We need the lengthwise member in the belly of a parachute-landed drone. It takes the landing skid's push at one end and the tail bumper's stay at the other, and the fuel tank stands on it. From the front face of the first bulkhead, further bulkheads stand at 258, 485 and 645 mm, where it ends. The skid, 114 mm long, 24 wide and 45 deep, is centred at 2 mm under the belly's skin, with 4 mm wood screws at -18, 2 and 22; the stay's screws are at 597 and 617. Landing puts 2 kN up on the skid, with up to 1 kN along the ground. It may meet spilt petrol and rain; 120 a year.

The first bulkhead stands right over the skid and takes the upward push. What bends this member is the drag along the ground: 1 kN at the sole, 56 mm below its middle, is 56 N m. Ash, 24 mm wide like the skid and 18 deep, has 1,145 mm³ beside a screw's pilot, so it sees 49 MPa against about 100. Ash also holds wood screws well. The shape is a planed bar, 695 mm long, so it is sawn to length and drilled.

It starts 50 mm ahead of the first bulkhead, to back nearly the whole skid. The five pilots are 2.8 mm.

Between skid and stay, 26 cross holes of 10 mm, 20 apart, save about 33 g. They sit at mid-depth, where bending stress is least. At the first one, 65 mm behind the bulkhead's front face, the moment has fallen to about 42 N m, and the stress is 39 MPa.

Bare ash swells and rots where rain lies. So before it is fitted the bar gets two thin coats of epoxy, on its ends and in its holes too, which also keep petrol out of the wood. The faces to be glued are then sanded, until the bar slips into the bulkheads' notches, which are 24.3 mm wide.

The model, in FreeCAD:

```python
"""Keel, of ash sealed all over with two thin coats of epoxy. x runs aft from its front end, 50 mm ahead of the first bulkhead's front face, and z up from its underside. The stations below are counted from the drone's nose."""

import FreeCAD as App
import Part
from FreeCAD import Vector

PLY = 4
LATCH_X = 945
SPAR_X = 1590
KEEL_X = 895
KEEL_W = 24
KEEL_H = 18
KEEL_HOLE, KEEL_HOLES = 10, range(1010, 1511, 20)  # they lighten it between skid and tail bumper
SKID_X = LATCH_X + PLY / 2
SKID_PITCH = 20
SKID_SCREWS = [SKID_X + k * SKID_PITCH for k in (-1, 0, 1)]
SKID_PILOT = 2.8
BUMPER_SCREWS = [1542, 1562]
KEEL_SCREWS = SKID_SCREWS + BUMPER_SCREWS

keel = Part.makeBox(SPAR_X - KEEL_X, KEEL_W, KEEL_H, Vector(0, -KEEL_W / 2, 0))
holes = [
    Part.makeCylinder(SKID_PILOT / 2, KEEL_H + 2, Vector(x - KEEL_X, 0, -1))
    for x in KEEL_SCREWS
]
holes += [
    Part.makeCylinder(KEEL_HOLE / 2, KEEL_W + 2, Vector(x - KEEL_X, -KEEL_W / 2 - 1, KEEL_H / 2), Vector(0, 1, 0))
    for x in KEEL_HOLES
]

result = keel.cut(holes)
Part.show(result)
```
